Please design a face seal for a floor robot's suction path. Two of them are used in each robot, so we need 100,000 a year. Both surround an opening of 40 x 6.5 mm with 1.5 mm corners. One is fixed to a duct and meets the dust bin's front, which slides against it squarely each time the bin is pushed home. The other is fixed inside the bin's lid and meets the bin's wall as the lid shuts. The faces end up 2.1 to 2.2 mm apart, and moulding scatter adds a few tenths. Round the duct's opening the flat land is only 3.2 mm wide at the sides, and 3.0 mm above and below. Suction is 1.8 kPa, with fine dust in the air. An owner closes bin and lid by hand, so one seal should push back with no more than about 4 N.

A gap that varies by tenths wants something soft and thick. Sponge 3 mm thick is squeezed by 0.8 to 0.9 mm in this gap, a little under a third, so a few tenths of scatter still leave it in contact.

The ring is 3.1 mm wide all round, which fits the land to within 0.1 mm; outside it measures 46.2 x 12.7 mm with 4 mm corners. Its face is about 315 mm². Soft EPDM sponge takes 8 kPa to squeeze by a third, so the seal pushes back with 315 x 0.008 = 2.5 N. That pressure is well above the 1.8 kPa of suction.

The shape is flat and of one thickness, so it is die cut from sheet. An adhesive bond on one face keeps it in place as the other part slides up to it.

The model, in CadQuery:

```python
"""Outlet seal."""

import cadquery as cq

OUTLET_X = (36, 76)
OUTLET_Z = (58.5, 65)
SEAL_T = 3


def block(x0, x1, y0, y1, r):
    return (
        cq.Workplane("XY")
        .center((x0 + x1) / 2, (y0 + y1) / 2)
        .rect(x1 - x0, y1 - y0)
        .extrude(SEAL_T)
        .edges("|Z")
        .fillet(r)
    )


x = OUTLET_X
z = OUTLET_Z

ring = block(x[0] - 3.1, x[1] + 3.1, z[0] - 3.1, z[1] + 3.1, 4).cut(block(*x, *z, 1.5))

result = ring
```
